- Job: the lowest plate of a quadcopter. It holds four arm roots, each 5 mm thick, up against the main plate.
- Datum: centre of the aircraft, x across, y fore and aft.
- M3 screws pass up through it at (±21.4, ±28.5) and (±11.2, ±39).
- The arm roots cover x from 0 to 27 and y from 22 to 44, in all four quadrants.
- Above it, at (±15.25, ±15.25), sit M3 button heads 5.7 across. They must come out from below with this plate in place.
- Each arm carries 25 N of lift at its motor. Its inner end then presses down on this plate with up to 135 N, near (0, ±33), two arms at each end.
- A payload of up to 20 N hangs from the middle.
- Lands on gravel and damp grass. 5,000 a year, at low cost.

The arms set the load. Two inner ends press down together with 270 N, between screws 22.4 apart. The bending moment is 270 x 22.4 / 4 = 1,510 N mm. Between the end notch and the central slot the plate is 24 wide, so at 3 thick the stress is 1,510 / (24 x 3² / 6) = 42 MPa. Phenolic laminate takes that, at much less cost than carbon, and routes from flat sheet in one outline.

The outline is 89 long and about 54 wide. It follows the arm roots and leaves at least 3 mm of laminate outside every screw hole. Screw holes are 3.2. The four holes at the 30.5 square are 6 across, so a key reaches the 5.7 heads and the screws draw out through them. A 30 x 14 slot opens the middle.

The plate is symmetrical both ways, so it can't be fitted wrongly.

The model, in CadQuery:

```python
"""Clamp plate."""

import math
import cadquery as cq

M3_CLEAR = 3.2
CLAMP_T = 3
QUADRANTS = [(-1, -1), (1, -1), (1, 1), (-1, 1)]
INNER_POST = (11.2, 39)
ARM_BOLT = (21.4, 28.5)
STACK = 30.5  # flight stack pattern, M3
WAIST_EDGE = [(20, 10.5, 2), (22.3, 13.5, 2), (22.5, 19, 3), (28, 27.5, 4), (23.5, 34, 4), (17.5, 39, 4)]


def four(point):
    return [(sx * point[0], sy * point[1]) for sx, sy in QUADRANTS]


def across(corners):
    """The same corners on the other side of the centre line, in running order."""
    return [(-x, y, r) for x, y, r in reversed(corners)]


def fore(corners):
    """The same corners ahead of the cross axis, in running order."""
    return [(x, -y, r) for x, y, r in reversed(corners)]


def outline(corners):
    """A closed wire through corners (x, y, radius)."""
    points, bends = [cq.Vector(x, y) for x, y, _ in corners], []
    for before, at, after, corner in zip(points[-1:] + points, points, points[1:] + points[:1], corners):
        a, b = (before - at).normalized(), (after - at).normalized()
        reach = corner[2] / math.tan(a.getAngle(b) / 2)
        start, end = at + a * reach, at + b * reach
        bends.append(((start.x, start.y), (end.x, end.y)))
    wire = cq.Workplane("XY").moveTo(*bends[-1][1])
    for start, end in bends:
        wire = wire.lineTo(*start).tangentArcPoint(end, relative=False)
    return wire.close()


STACK_HOLES = four((STACK / 2, STACK / 2))

# Lies under the arm roots
rear = WAIST_EDGE + [(15, 44.5, 4), (7, 44.5, 3), (3, 39, 3)]
edge = fore(rear) + rear
plate = (
    outline(edge + across(edge))
    .extrude(CLAMP_T)
    .faces(">Z")
    .workplane(origin=(0, 0, 0))
    .slot2D(30, 14, 90)
    .cutThruAll()
    .pushPoints(four(ARM_BOLT) + four(INNER_POST))
    .hole(M3_CLEAR)
    .pushPoints(STACK_HOLES)
    .hole(6)  # a key reaches the stack screws
)

result = plate
```
